To find a robot wrist's zero, a gauge cartridge with an M8 thread must stand over a notched pin that lies out of reach of the nearest flat. That flat, on an aluminium housing, runs from 34 mm behind to 26 mm in front of our datum and is at least 48 mm wide. The gauge's axis is 98 mm in front of the datum, and its collar must seat 10.5 mm above the flat; on the way, a reducer ring stands 2 mm above the flat from 26 to 62 mm. The only force is the gauge's light spring, but neither a knock nor a refit may move the zero, and the robot is washed daily. We need 1,000 a year.

The gauge needs an arm that reaches over the ring and always returns to the same spot. A bar 28 mm wide and 10.5 mm high is milled from 6061-T6 flat, so its top is the gauge's seat without a step.

The foot is 48 mm long, 24 mm each way from the datum, and ends 2 mm short of the ring. Beyond it the underside is cut away by 3.5 mm. That clears the ring by 1.5 mm and leaves a 7 mm arm, tapped through for the gauge.

Two M5 screws hold the foot on one diagonal, and two 5 mm dowels place it on the other. One dowel has a reamed hole. The other has a slot along the diagonal, because two round holes made apart might not meet two fixed pins. The diagonal puts the dowels 39 mm apart on a small foot, which holds the angle well.

The model, in CadQuery:

```python
"""A4 gauge holder."""

import math
import cadquery as cq

GAUGE_DOWEL = (5, 16)
SLOT_FIT, SLOT_PLAY = 0.02, 1  # the room of a dowel across and along its slot
CLEAR = {3: 3.4, 4: 4.5, 5: 5.5, 6: 6.6, 8: 9, 10: 11, 12: 13.5, 16: 17.5, 20: 22, 24: 25}


def grid(a, b, x=0, y=0):
    return [(x + a / 2, y - b / 2), (x + a / 2, y + b / 2), (x - a / 2, y + b / 2), (x - a / 2, y - b / 2)]


GAUGE_THREAD = 8
GAUGE_REACH = {"Zero gauge": 28, "Long zero gauge": 50}
GAUGE_GAP = 1.5
NOTCH_HEAD = 4
GAUGE_RISE = NOTCH_HEAD + GAUGE_GAP + GAUGE_REACH["Zero gauge"]  # from a notch pin's seat to its gauge's

HOLDERS = {"A4": ((-334, 117), (-236, 94), 48), "A6": ((149, 95), (204, 79), 24)}
HOLDER_WIDTH, HOLDER_EDGE, HOLDER_BAR, HOLDER_NOSE = 28, 6, 7, 8


def holder_spots(axis):
    """Two screws on one diagonal of the foot, two dowels on the other."""
    corners = grid(HOLDERS[axis][2] - 2 * HOLDER_EDGE, HOLDER_WIDTH - 2 * HOLDER_EDGE)
    return corners[::2], corners[1::2]


axis = "A4"

((x, y), (notch_x, notch_y), foot), (screws, pins) = HOLDERS[axis], holder_spots(axis)
reach, height = notch_x - x, notch_y + GAUGE_RISE - y
step = height - HOLDER_BAR

holder = (
    cq.Workplane("XZ")
    .moveTo(-foot / 2, 0)
    .lineTo(foot / 2, 0)
    .lineTo(foot / 2, step)
    .lineTo(reach + HOLDER_NOSE, step)
    .lineTo(reach + HOLDER_NOSE, height)
    .lineTo(-foot / 2, height)
    .close()
    .extrude(HOLDER_WIDTH / 2, both=True)
)

# screws, dowel and gauge
holder = (
    holder.faces(">Z").workplane(origin=(0, 0, 0)).pushPoints(screws).hole(CLEAR[5])
    .faces(">Z").workplane(origin=(0, 0, 0)).pushPoints(pins[:1]).hole(GAUGE_DOWEL[0])
    .faces(">Z").workplane(origin=(0, 0, 0)).pushPoints([(reach, 0)]).hole(GAUGE_THREAD)
)

# dowel slot, drawn out along the diagonal of the dowels
slot_x, slot_y = pins[1]
slot_depth = GAUGE_DOWEL[1] / 2 + 0.5
slot_width = GAUGE_DOWEL[0] + SLOT_FIT
pilot_d = GAUGE_DOWEL[0] - 0.5
slot = (
    cq.Workplane("XY", origin=(slot_x, slot_y, 0))
    .slot2D(SLOT_PLAY + slot_width, slot_width, math.degrees(math.atan2(slot_y, slot_x)))
    .extrude(slot_depth)
)
pilot = (
    cq.Workplane("XZ", origin=(slot_x, slot_y, 0))
    .polyline([(0, 0), (pilot_d / 2, 0), (pilot_d / 2, slot_depth), (0, slot_depth + 0.3 * pilot_d)])
    .close()
    .revolve(360, (0, 0), (0, 1))
)

result = holder.cut(slot).cut(pilot)
```
